The upper arm of a robot is a round aluminium tube between two joint housings. One of these parts at each end joins tube to housing.

- Housing port, z = 0: face 116 mm across; ten M4 threads on a 104 mm circle; a centring pocket 95 mm across and 2 mm deep, crossed at one place, midway between two threads, by a rib 7.6 mm wide with 4.5 mm fillets at the pocket's wall; a 4×8 mm key, half sunk, 52.4 mm from the axis on the side opposite the rib.
- Tube: 96 mm outside, starting at z = 9 mm, bored to 85 mm for 31 mm.
- The screws must go in from outside with the tube already fixed.
- Wires for the next joints pass through the middle.
- Bending moment 150 N·m at peak, 230 N·m when a brake slips.
- No play, and the two ends of an arm must line up in rotation.

Yearly need: 4,000.

I turn it from 6061-T6 and mill the few features that aren't round. Glue suits the tube joint, since screws through a 5.5 mm wall would work loose under reversing loads. An 84.8 mm spigot, 30 mm long, leaves 0.1 mm all round for epoxy. At 230 N·m the glue sees about 1.4 MPa, from M/(π r² L). A 3 mm pin through tube and spigot locks them as well.

The flange is thin at the rim and rises in a cone to 9 mm at the tube. Counterbores leave 3 mm under each screw head. The heads are 7 mm across on the 104 mm circle, so they clear the tube by 0.5 mm and a key reaches them alongside it. At 230 N·m the worst screw carries about 0.9 kN.

A ring 1.5 mm high centres the part in the port, with a gap where the rib stands. The keyway fixes its rotation in the port. To line up the two ends of an arm, the glue cures in a jig that holds both keyways, and the pin holes are reamed there. The bore is 74.8 mm, ample for the wires.

CAD program (CadQuery, mm):

```python
"""Upper tube flange."""

import math
import cadquery as cq

CLEARANCE = {2: 2.4, 3: 3.4, 4: 4.5, 6: 6.6}
COUNTERBORE = {3: 6, 4: 7.5, 6: 11}
LEAD_IN = 0.4
COUPLING_PLAY = 0.14
TUBE_PLAY = 0.2  # for epoxy in the bored end of a tube
DOWEL, DOWEL_L, DOWEL_FIT = 3, 8, 0.02  # reamed so much under size where it is pressed in, and over size where it slides
PORT_D = 116
COUPLING_COUNT, COUPLING_CIRCLE = 10, 104
KEYHOLE_TURN = 8
FLANGE = 3
PILOT_D = 95
KEY = (4, 8)
PILOT_H = 1.5
PILOT_W = 1.7
GREASE_RIB = 7.6
KEY_OUT, KEY_PLAY = 0.4, 0.03  # a coupling's key lies so far outside the screws' circle
UPPER_TUBE_D = 96
TUBE_SPIGOT = 30
UPPER_TUBE_SEAT = 85
TUBE_PIN_AT = 6
UPPER_FLANGE_H = 9

spigot = (UPPER_TUBE_SEAT - TUBE_PLAY) / 2
bore = spigot - 5
pilot = (PILOT_D - COUPLING_PLAY) / 2
spigot_top = UPPER_FLANGE_H + TUBE_SPIGOT

upper_flange_profile = [
    (bore + 1, 0),
    (pilot - PILOT_W, 0),
    (pilot - PILOT_W, -PILOT_H),
    (pilot - LEAD_IN, -PILOT_H),
    (pilot, -PILOT_H + LEAD_IN),
    (pilot, 0),
    (PORT_D / 2 - 0.3, 0),
    (PORT_D / 2, 0.3),
    (PORT_D / 2, FLANGE + 0.5),
    (UPPER_TUBE_D / 2 + 0.5, UPPER_FLANGE_H),
    (spigot, UPPER_FLANGE_H),
    (spigot, spigot_top - 1),
    (spigot - 1, spigot_top),
    (bore + 1, spigot_top),
    (bore, spigot_top - 1),
    (bore, 1),
]
flange = cq.Workplane("XZ").polyline(upper_flange_profile).close().revolve(360, (0, 0, 0), (0, 1, 0))

# The gap in the pilot ring that clears the port's rib. It is wider than this part needs, to suit flanges that are turned into place as well.
gap_w = GREASE_RIB + 11 + PILOT_D / 2 * math.tan(math.radians(KEYHOLE_TURN))
pilot_gap = (
    cq.Workplane("XY")
    .center(PILOT_D / 2 - 2, 0)
    .rect(6, gap_w)
    .extrude(-PILOT_H)
    .rotate((0, 0, 0), (0, 0, 1), KEYHOLE_TURN / 2)
)
flange = flange.cut(pilot_gap)

# Evenly spaced screws that straddle the X axis
flange = (
    flange.copyWorkplane(cq.Workplane("XY", origin=(0, 0, UPPER_FLANGE_H)))
    .polarArray(COUPLING_CIRCLE / 2, 180 / COUPLING_COUNT, 360, COUPLING_COUNT)
    .cboreHole(CLEARANCE[4], COUNTERBORE[4], UPPER_FLANGE_H - FLANGE)
)

width, length = KEY
keyway = (
    cq.Workplane("XY")
    .center(-COUPLING_CIRCLE / 2 - KEY_OUT, 0)
    .slot2D(length + 0.2, width + KEY_PLAY)
    .extrude(width / 2 + 0.3)
)
flange = flange.cut(keyway)

# Where the pin goes in that locks a tube to its end piece
pin_hole = (
    cq.Workplane("YZ", origin=(-UPPER_TUBE_SEAT / 2, 0, UPPER_FLANGE_H + TUBE_PIN_AT))
    .circle((DOWEL - DOWEL_FIT) / 2)
    .extrude(DOWEL_L)
)
flange = flange.cut(pin_hole)

result = flange
```
